The frame of a carrier robot is a steel box between floor plate and load deck. This part closes the box at front and rear; one design must serve both ends. Heights are from the floor plate's top, widths from the centreline, depths inward from the wall's outer face.

- Side walls: mild steel, inner faces 386 apart.
- Two deck beams, 30 wide, rest on it at 230 high. An M5 screw comes down through each, 120 out and 16 deep, with no access to a nut.
- Battery, 310 wide and 105 high, slides through on guides that reach 176 out and 16 up.
- Leads under the deck, within 85 of the centreline and down to 190, lift out upwards with it.
- A screwdriver reaches down to a screw 135 out, 16 deep.
- Load: 700 N downwards. 600 a year.

About half of this wall is opening, so I check what remains. The battery gets 318 × 110, widened at the foot to 355 × 18 for the guides. That leaves two feet of 15.5 mm. In 2 mm steel they see 700 / (2 × 15.5 × 2) = 11 MPa, which is little.

The top folds inward by 28 as a seat for the beams. Two 6.4 holes in it take pressed-in M5 nuts, since nobody can hold a loose one there. A notch 180 wide, open at the top and down to 187, lets the leads rise with the deck. It still leaves a 77 mm band above the battery. The seat works hardest. At worst a sagging beam bears on its edge, 26 from the wall: 350 × 26 = 9100 N mm. Spread at 45° and cut short by the notch, that bends 71 mm of the fold: 9100 / (71 × 2² / 6) = 192 MPa. S235 yields at 235, so 2 mm is enough, but only by a factor of 1.2. Screwdriver holes of 9 sit on both sides, so the wall can be turned round for the other end. S235 is laser-cut, bent once and welded between the side walls.

The model, in CadQuery:

```python
"""End wall."""

import cadquery as cq

CLINCH_HOLE = {3: 4.2, 4: 5.4, 5: 6.4, 6: 8.7}
WALL = 3
DECK_TOP = 360
DECK_T = 4
DECK_Z = DECK_TOP - WALL - DECK_T
BEAM_T = 12
POST_X = 120
DRIVER_WAY = 9
PLATE_Z, PLATE_T = 108, 3
FLOOR = PLATE_Z + PLATE_T
TOWER_X = 195
TOWER_T = 2
TOWER_FLANGE = 28
TOWER_NUT = 16
LOOM_W, LOOM_Z = 180, 298  # a notch in the end walls, out of which the deck lifts with its leads
BATTERY = (310, 290, 105)
PACK_PLAY = 1
GUIDE = (20, 280, 16)
GUIDE_X = BATTERY[0] / 2 + PACK_PLAY
CONTACTOR = ((135, -233, FLOOR), (48, 48, 55), (0, 31))


def pair(x, y=0):
    return [(x, y), (-x, y)]


def rounded(w, l, r, z=0):
    return cq.Workplane("XY").box(w, 4 * TOWER_FLANGE, l).edges("|Y").fillet(r).translate((0, 0, z))


h = DECK_Z - BEAM_T - FLOOR
bend = 2 * TOWER_T  # outside radius; the inside radius is TOWER_T

wall = (
    cq.Workplane("YZ")
    .moveTo(0, 0)
    .lineTo(0, h - bend)
    .tangentArcPoint((-bend, h), relative=False)
    .lineTo(-TOWER_FLANGE, h)
    .lineTo(-TOWER_FLANGE, h - TOWER_T)
    .lineTo(-bend, h - TOWER_T)
    .tangentArcPoint((-TOWER_T, h - bend), relative=False)
    .lineTo(-TOWER_T, 0)
    .close()
    .extrude(TOWER_X - TOWER_T, both=True)
    .cut(rounded(BATTERY[0] + 8, 2 * BATTERY[2] + 10, 6))  # the battery slides through
    .cut(rounded(2 * (GUIDE_X + GUIDE[0]) + 3, 2 * GUIDE[2] + 4, 2))
    .cut(rounded(LOOM_W, 2 * (DECK_Z - LOOM_Z), 10, DECK_Z - FLOOR))
)

top = cq.Workplane("XY", origin=(0, 0, h))
wall = (
    wall.copyWorkplane(top)
    .pushPoints(pair(POST_X, -TOWER_NUT))
    .hole(CLINCH_HOLE[5])
    .copyWorkplane(top)
    .pushPoints(pair(CONTACTOR[0][0], -TOWER_NUT))
    .hole(DRIVER_WAY)  # over the contactor's front screw
)

result = wall
```
